Behind the nosepiece of a bench microscope, the cast base forms a smooth arch. A light-coloured trim strap is to run over it from side to side.

- The arch is a half cylinder of 51.5 mm radius with a level axis. It has no recess for the strap.
- Two holes of 3 mm go down through its 4 mm wall at the crown, 10 mm apart along the axis.
- Along the axis, the strap may reach from 7 mm in front of the front hole to 20 mm behind it. Above the crown 35 mm is free once the microscope's stage is on.
- It is set on from above, before the stage is fitted, and must not slide along the arch.
- Fingers touch its two flanks and should not slip there.
- It carries no load. It meets room air of 5 to 40 °C, spilt medium and 70% ethanol.
- Yearly need: 2,000.

The strap carries nothing, so a thin moulding in light ABS is enough and needs no paint.

It is 20 mm wide at its ends, 19 mm at the crown, and 1.6 mm thick, with an inner radius of 51.5 mm, so that it lies on the arch over its whole length. Its ends stop 2 mm above the arch's axis. It therefore covers slightly less than a half circle and drops on from above without being spread. The straight drop takes 51 mm above the crown, which is there only until the stage is fitted.

Two pegs, 2.4 mm across at the tip, enter the 3 mm holes and keep it from sliding. They reach 3.5 mm down, so they stay within the 4 mm wall.

Each flank has four ribs near its end, 3 mm apart in height and about 0.4 mm proud, for the fingers. They point sideways while the pegs point down, so the mould needs a slide on each side. The long edges have 0.6° of draft.

CAD program (build123d, mm):

```python
"""Arch cover. x runs back along the arch's axis from the strap's front edge, 5 mm in front of the front hole; z runs up from that axis."""

from math import radians, tan
from build123d import *

ARCH_R = 51.5
STRAP_W = 20
Z = Vector(0, 0, 1)
CUT, KEEP, SIDES = Mode.SUBTRACT, Mode.INTERSECT, (-1, 1)


def slope(angle):
    return tan(radians(angle))


def aim(at, along, across=None):
    return Plane(origin=at, x_dir=across, z_dir=along).location


def rect(x0, x1, y0, y1, *corner):
    return [(x0, y0, *corner), (x1, y0, *corner), (x1, y1, *corner), (x0, y1, *corner)]


def outline(points):
    """A face through (x, y); a third number rounds that corner, or chamfers it if negative."""
    anticlockwise = sum(a[0] * b[1] - a[1] * b[0] for a, b in zip(points, points[1:] + points[:1])) > 0
    with BuildSketch() as sketch:
        Polygon(*[p[:2] for p in (points if anticlockwise else points[::-1])], align=None)
        for x, y, size in (p for p in points if len(p) > 2):
            corner = sketch.vertices().sort_by_distance((x, y))[0]
            fillet(corner, size) if size > 0 else chamfer(corner, -size)
    return sketch.face()


def pad(points, start, end, draft=0, plane=Plane.XY, mode=Mode.ADD):
    extrude(plane.offset(start) * outline(points), amount=end - start, taper=draft, mode=mode)


def bosses(points, d, tip, root, draft=1.5, mode=Mode.ADD):
    """Upright cones, d across at the tip and growing toward the root."""
    height = abs(root - tip)
    with Locations(*[aim((p[0], p[1], (tip + root) / 2), Z * (root - tip)) for p in points]):
        Cone(d / 2, d / 2 + height * slope(draft), height, mode=mode)


ARCH_PEGS = [(5, 0), (15, 0)]

with BuildPart() as cover:  # lies on the arch without a recess
    with BuildSketch(Plane.YZ):
        Circle(ARCH_R + 1.6)
        with Locations(*[(s * (ARCH_R - 0.5 - z * z / 100), z) for s in SIDES for z in (4, 7, 10, 13)]):
            Rectangle(5, 1.5)  # grip ribs
        Circle(ARCH_R, mode=CUT)
        split(bisect_by=Plane.XZ.offset(-2), keep=Keep.BOTTOM)
    extrude(amount=STRAP_W)
    pad(rect(0, STRAP_W, -60, 60), 0, 60, 0.6, mode=KEEP)
    bosses(ARCH_PEGS, 2.4, ARCH_R - 3.5, ARCH_R + 0.5)

result = cover.part
```
